- It connects a cable to the swinging arm of a chest machine.
- Datum: the arm's pivot axis, upright, and the arm's centreline. The arm is a 50 mm round steel tube.
- The cable ends in a link 24 mm wide, which turns on an M10 pin parallel to the pivot axis. The pin is 23 mm outboard of the pivot and 85 mm behind the centreline.
- At rest the link points back and 15° inboard. As the arm swings through 90°, the link turns further inboard, and that side must stay open.
- Load: 1,290 N along the cable. In another exercise the cable also tilts up to 33° out of the swing plane, along the pin.
- Left and right arms each need one: 40,000 a year, preferably all alike.

The tilted pull decides the shape. It puts 1,290 × sin 33° = 700 N along the pin, about 63 mm from the arm. Two separate 3 mm cheeks would share that as loose blades: 350 N × 63 mm on 60 mm³ is about 370 MPa, far past the yield of S235.

So I join the cheeks with a web and make a channel. The cheeks then work as a pair, one pulled and one pushed. The web stands on the outboard side and stops level with the pin, which leaves the inboard side open for the link.

The cheeks are 25 mm apart, 1 mm more than the link, with 10.5 mm holes and rounded noses. Their roots are shaped to the 50 mm arm for welding.

It is stamped and folded from one 3 mm blank. The channel is symmetrical about its middle plane, so turning it over makes the other hand.

The part in CadQuery (millimetres):

```python
"""Arm lug. A channel, open on the inboard side: in one exercise the cable tilts and pulls across the cheeks.

The origin is on the pin's axis, midway between the cheeks. +X points back from the arm and +Y outboard,
so the arm's pivot axis is at x = -85, y = -23.
"""

from math import sqrt
import cadquery as cq

SQUARE = (50, 50, 2)
ROUND = (50, 2)
HALF = SQUARE[0] / 2
PLATE = 3
AXLE_HOLE = 10.5  # a close clearance hole for the M10 pin
LUG_Y = 85
LUG_GAP = 25
LUG_BACK, LUG_NOSE = 23, (14, 13, 12)  # from the lug's hole to the outside of its web; a corner of its nose: x, y, radius
LUG_FOLD, LUG_FLAT = LUG_BACK - 2 * PLATE, LUG_GAP / 2 - PLATE
LUG_ROOT, FOLD_ROOT = (sqrt(HALF**2 - z**2) - LUG_Y for z in (LUG_GAP / 2, LUG_FLAT))
LUG_CHEEK = [(FOLD_ROOT, LUG_FOLD), (LUG_ROOT, LUG_FOLD - PLATE), (LUG_ROOT, -LUG_BACK),
             (LUG_NOSE[0], -LUG_NOSE[1]), (LUG_NOSE[0], LUG_NOSE[1]), (0, LUG_NOSE[1]), (0, LUG_FOLD)]

cheek = (
    cq.Workplane("XY", origin=(0, 0, LUG_GAP / 2))
    .polyline(LUG_CHEEK)
    .close()
    .extrude(PLATE)
    .edges("|Z and <X")
    .fillet(2)
    .edges("|Z and >X")
    .fillet(LUG_NOSE[2])
    .edges("|Z")
    .edges(cq.selectors.NearestToPointSelector((0, LUG_NOSE[1], (LUG_GAP + PLATE) / 2)))
    .fillet(1.5)
    .faces(">Z")
    .workplane(origin=(0, 0, 0))
    .hole(AXLE_HOLE)
)

# The web and its two folds, with short legs that run into the cheeks
inside, outside = LUG_GAP / 2, LUG_GAP / 2 + PLATE
leg = LUG_FOLD - PLATE
web = (
    cq.Workplane("YZ", origin=(FOLD_ROOT, 0, 0))
    .polyline([
        (leg, outside), (LUG_BACK, outside), (LUG_BACK, -outside), (leg, -outside),
        (leg, -inside), (LUG_BACK - PLATE, -inside), (LUG_BACK - PLATE, inside), (leg, inside),
    ])
    .close()
    .extrude(-FOLD_ROOT)
    .edges("|X")
    .edges(">>Y[-2]")
    .fillet(PLATE)
    .edges("|X and >Y")
    .fillet(2 * PLATE)
)

# The round tube's seat in the web
tube = cq.Workplane("XZ", origin=(-LUG_Y, 0, 0)).circle(ROUND[0] / 2).extrude(-(LUG_BACK + 1))
web = web.cut(tube)

result = web.union(cheek).union(cheek.mirror("XY"))
```
